Please design the main pressure shell of a push-fit ball valve, 100,000 a year. Datum: ball centre, x along the pipe, z up the stem.

- Ball 39 mm. A seat, 35.09 mm outside with a 25 mm bore, stands on a floor at x = 16.2.
- From −x an end piece screws in: M42 x 1 up to x = −10.5, 46.5 mm flange against x = −17.
- Stem 9.95 mm, with O-rings. Its 12 mm collar thrusts up on a face at z = 20. A 14 mm washer lies on z = 33.
- Lever lugs, z = 34 to 37, stop against faces at y = ±2.5, 8.5 to 12.8 mm out on the −x side, with 15 N·m.
- Socket at +x, depths from x = 49.8: 39.7 mm rings, front shoulder rounded 4.5 mm, seated at 16 and held in against 1330 N; 3 mm O-ring at 16 to 20; 28.58 mm tube, stop at 32.8 for the 1 mm flange of the liner inside the tube.

Water: 13.8 bar, 20.7 at test, 80 °C.

Neck and stop post stand up to 37 mm off the pipe's axis, so a round bar turned about that axis would have to be 75 mm thick. I forge the shell in CW617N brass, with 3° of draft on the post, and machine the fits.

The barrel is 44 mm outside over a 39.6 mm chamber. A 46.5 mm band covers the thread and its relief, where 2.15 mm of wall sees 2.07 × 42.2 / (2 × 2.15) = 20 MPa at test.

The stem bore is 10 mm, with a tapered lead-in for the O-rings and a 12.2 mm recess for the collar. The post is 5 mm wide and runs out to x = −15.5. At 15 N·m it takes about 1.4 kN, 2.5 mm above a root of 7 x 5 mm. That is 1400 × 2.5 / (7 × 5² / 6) = 120 MPa, and forged CW617N yields at about 150. A post that ended with the lugs' faces, at x = −12.8, would have a root only 4.3 mm long, which sees 195 MPa and yields.

The socket steps from 40 mm for the rings to a 33.5 mm gland, which squeezes the O-ring 18% on the tube, then to 28.8 mm. Its 1 mm nose is rolled over the rings after loading, which saves a screwed cap. The ledge between seat and tube stop is only 0.8 mm thick.

The part in FreeCAD (millimetres):

```python
"""Body."""

from math import cos, radians, sin, tan

import FreeCAD as App
import Part
from FreeCAD import Vector

FORGE_DRAFT, FORGE_R = 3, 1
EDGE = 0.2
PORT_D = 25
RIGHT_END = 49.8
JOINT_X = -17
BAND_D, BAND_END, BAND_STEP = 46.5, -8, 1.3
BARREL_D, BARREL_END, CONE_END = 44, 15.5, 21
WAIST_D = 33
NECK_D, NECK_TOP, NECK_FILLET, NECK_FACE_D = 14.5, 33, 2, 17
POST_X, POST_W, POST_TOP, POST_R, POST_EDGE_R, POST_FILLET = -15.5, 5, 37, 1.2, 0.6, 0.5  # longer than the lugs' faces, for a strong root
THREAD_D = 42
THREAD_END = -10.5
RELIEF_W = 1.5
BODY_RELIEF_D = 42.2
CHAMBER_D = 39.6
CHAMBER_END = 11.5
STEM_BORE, RECESS_D, RECESS_TOP, STEM_LEAD = 10, 12.2, 20, 0.5
POCKET_D, SEAT_FRONT, SEAT_BACK = 35, 13.8, 16.2
TUBE_BORE, INSERTION = 28.8, 31.8  # a tube goes in so far to the liner's flange
LINER_FLANGE_T = 1
TUBE_STOP = INSERTION + LINER_FLANGE_T
SOCKET_D, SOCKET_BACK, SHOULDER_D, SHOULDER, SHOULDER_FOOT, SOCKET_L = 42, 19.5, 38, 21.5, 21.9, 23.4
NOSE_ROOT, NOSE_R, NOSE_ANGLE = 9.4, 5.5, 60
NOSE_WALL = 1
SOCKET_BORE = SOCKET_D - 2 * NOSE_WALL
GLAND_D, GLAND_FRONT, GLAND_BACK, GLAND_LEAD = 33.5, 16, 20, 0.6
SOCKET_STEPS = [
    (SOCKET_BORE / 2, GLAND_FRONT), (GLAND_D / 2 + GLAND_LEAD / 2, GLAND_FRONT), (GLAND_D / 2, GLAND_FRONT + GLAND_LEAD),
    (GLAND_D / 2, GLAND_BACK), (TUBE_BORE / 2 + EDGE, GLAND_BACK), (TUBE_BORE / 2, GLAND_BACK + EDGE), (TUBE_BORE / 2, TUBE_STOP)]
CHAMBER = [(CHAMBER_END, CHAMBER_D / 2), (SEAT_FRONT, POCKET_D / 2), (SEAT_BACK, POCKET_D / 2), (SEAT_BACK, PORT_D / 2)]

X_AXIS, Z_AXIS = Vector(1, 0, 0), Vector(0, 0, 1)


def right(radius, depth):
    """The point at a radius and a depth from the right end."""
    return Vector(RIGHT_END - depth, radius, 0)


def outline(points, rounds=None):
    """A closed wire through the points. rounds gives the radius of a corner by its index."""
    rounds = rounds or {}
    corners = []
    for i, p in enumerate(points):
        if i not in rounds:
            corners.append((p, None, p))
            continue
        r = rounds[i]
        a = (points[i - 1] - p).normalize()
        b = (points[(i + 1) % len(points)] - p).normalize()
        half = a.getAngle(b) / 2
        middle = p + (a + b).normalize() * (r / sin(half) - r)
        corners.append((p + a * (r / tan(half)), middle, p + b * (r / tan(half))))
    edges = []
    for i, (first, middle, last) in enumerate(corners):
        if middle is not None:
            edges.append(Part.Arc(first, middle, last).toShape())
        edges.append(Part.LineSegment(last, corners[(i + 1) % len(corners)][0]).toShape())
    return Part.Wire(edges)


def turned(wire, axis=X_AXIS):
    """The solid that a closed wire sweeps around an axis."""
    return Part.Face(wire).revolve(Vector(0, 0, 0), axis, 360)


def socket_shell(rolled=True):
    """The solid socket. Its nose is straight until it is rolled over the rings."""
    r = SOCKET_D / 2
    section = outline(
        [right(0, NOSE_ROOT), right(r, NOSE_ROOT), right(r, SOCKET_BACK), right(SHOULDER_D / 2, SHOULDER),
         right(WAIST_D / 2, SHOULDER_FOOT), right(WAIST_D / 2, SOCKET_L), right(0, SOCKET_L)],
        {4: FORGE_R})
    socket = turned(section)

    def on_nose(radius, angle):
        return right(r - NOSE_R + radius * cos(radians(angle)), NOSE_ROOT - radius * sin(radians(angle)))

    if rolled:
        inner_r = NOSE_R - NOSE_WALL
        nose = Part.Wire([
            Part.Arc(on_nose(NOSE_R, 0), on_nose(NOSE_R, NOSE_ANGLE / 2), on_nose(NOSE_R, NOSE_ANGLE)).toShape(),
            Part.LineSegment(on_nose(NOSE_R, NOSE_ANGLE), on_nose(inner_r, NOSE_ANGLE)).toShape(),
            Part.Arc(on_nose(inner_r, NOSE_ANGLE), on_nose(inner_r, NOSE_ANGLE / 2), on_nose(inner_r, 0)).toShape(),
            Part.LineSegment(on_nose(inner_r, 0), on_nose(NOSE_R, 0)).toShape(),
        ])
    else:
        tip = NOSE_ROOT - NOSE_R + NOSE_WALL / 2
        nose = outline([right(r - NOSE_WALL, tip), right(r, tip), right(r, NOSE_ROOT), right(r - NOSE_WALL, NOSE_ROOT)])
    return socket.fuse(turned(nose)).removeSplitter()


def socket_room():
    """The stepped bore for the rings, the O-ring and the tube."""
    steps = [(0, NOSE_ROOT), (SOCKET_BORE / 2, NOSE_ROOT), *SOCKET_STEPS, (0, TUBE_STOP)]
    return turned(outline([right(*step) for step in steps]))


def drafted_post():
    """The post, widest at its middle plane, with a rounded top corner and rounded edges."""
    post_end = -STEM_BORE / 2
    half = POST_W / 2
    draft = half * tan(radians(FORGE_DRAFT))
    corner_x, corner_z = POST_X + POST_R, POST_TOP - POST_R
    plan = Part.Face(outline([
        Vector(post_end, -half, 0), Vector(POST_X + draft, -half, 0), Vector(POST_X, 0, 0),
        Vector(POST_X + draft, half, 0), Vector(post_end, half, 0)]))
    section = Part.Face(outline([
        Vector(corner_x, -half, corner_z), Vector(corner_x, -half, POST_TOP - draft), Vector(corner_x, 0, POST_TOP),
        Vector(corner_x, half, POST_TOP - draft), Vector(corner_x, half, corner_z)]))
    upright = plan.extrude(Vector(0, 0, corner_z))
    corner = section.revolve(Vector(corner_x, 0, corner_z), Vector(0, -1, 0), 90)
    top = section.extrude(Vector(post_end - corner_x, 0, 0))
    post = upright.multiFuse([corner, top]).removeSplitter()
    # the front and top edges of both sides
    edges = []
    for e in post.Edges:
        c = e.CenterOfMass
        if abs(abs(c.y) - half) < 1e-4 and c.z > EDGE and c.x < post_end - EDGE:
            edges.append(e)
    return post.makeFillet(POST_EDGE_R, edges)


def body_outside():
    """The forged outside of the body, from its mouth to the socket."""
    waist_end = RIGHT_END - SOCKET_L
    barrel_start = JOINT_X + BAND_STEP  # inside the band
    barrel = outline(
        [Vector(barrel_start, 0, 0), Vector(waist_end, 0, 0), Vector(waist_end, WAIST_D / 2, 0), Vector(CONE_END, WAIST_D / 2, 0),
         Vector(BARREL_END, BARREL_D / 2, 0), Vector(barrel_start, BARREL_D / 2, 0)],
        {3: FORGE_R, 4: FORGE_R})
    neck = Part.makeCylinder(NECK_D / 2, NECK_TOP + 1)  # with stock for its face
    body = turned(barrel).fuse(neck).removeSplitter()
    neck_root = [e for e in body.Edges if isinstance(e.Curve, Part.BSplineCurve)]
    body = body.makeFillet(NECK_FILLET, neck_root)
    # the band, with its edge broken at the mouth
    band = outline(
        [Vector(JOINT_X, 0, 0), Vector(BAND_END + 2 * BAND_STEP, 0, 0),
         Vector(BAND_END + 2 * BAND_STEP, BAND_D / 2 - 2 * BAND_STEP, 0), Vector(BAND_END, BAND_D / 2, 0),
         Vector(JOINT_X + EDGE, BAND_D / 2, 0), Vector(JOINT_X, BAND_D / 2 - EDGE, 0)],
        {3: FORGE_R})
    body = body.fuse(turned(band)).fuse(drafted_post())
    # the foot of the post, on the band and the neck's fillet
    foot = App.BoundBox(POST_X - 1, -POST_W / 2 - EDGE, EDGE, -STEM_BORE / 2, POST_W / 2 + EDGE, BAND_D / 2)
    return body.makeFillet(POST_FILLET, [e for e in body.Edges if foot.isInside(e.CenterOfMass)])


rolled = True

relief_end = THREAD_END + RELIEF_W
# the neck's face clears the post for the lever's eye
neck_face = Part.makeCylinder(NECK_FACE_D / 2, POST_TOP, Vector(0, 0, NECK_TOP))
# stem bore, with a lead-in for the O-rings and a recess for the stem's collar
stem_steps = [
    (0, 0), (RECESS_D / 2, 0), (RECESS_D / 2, RECESS_TOP), (STEM_BORE / 2 + STEM_LEAD * tan(radians(30)), RECESS_TOP),
    (STEM_BORE / 2, RECESS_TOP + STEM_LEAD), (STEM_BORE / 2, NECK_TOP), (0, NECK_TOP)]
stem_bore = turned(outline([Vector(x, 0, z) for x, z in stem_steps]), Z_AXIS)
# thread, relief, chamber, seat pocket and port
bore_steps = [
    (JOINT_X, 0), (RIGHT_END, 0), (RIGHT_END, PORT_D / 2), *CHAMBER[::-1], (relief_end, CHAMBER_D / 2), (relief_end, BODY_RELIEF_D / 2),
    (THREAD_END, BODY_RELIEF_D / 2), (THREAD_END, THREAD_D / 2), (JOINT_X, THREAD_D / 2)]
bore = turned(outline([Vector(x, y, 0) for x, y in bore_steps]))

body = body_outside().cut(neck_face).cut(stem_bore)
result = body.fuse(socket_shell(rolled)).cut(socket_room()).cut(bore)
Part.show(result)
```
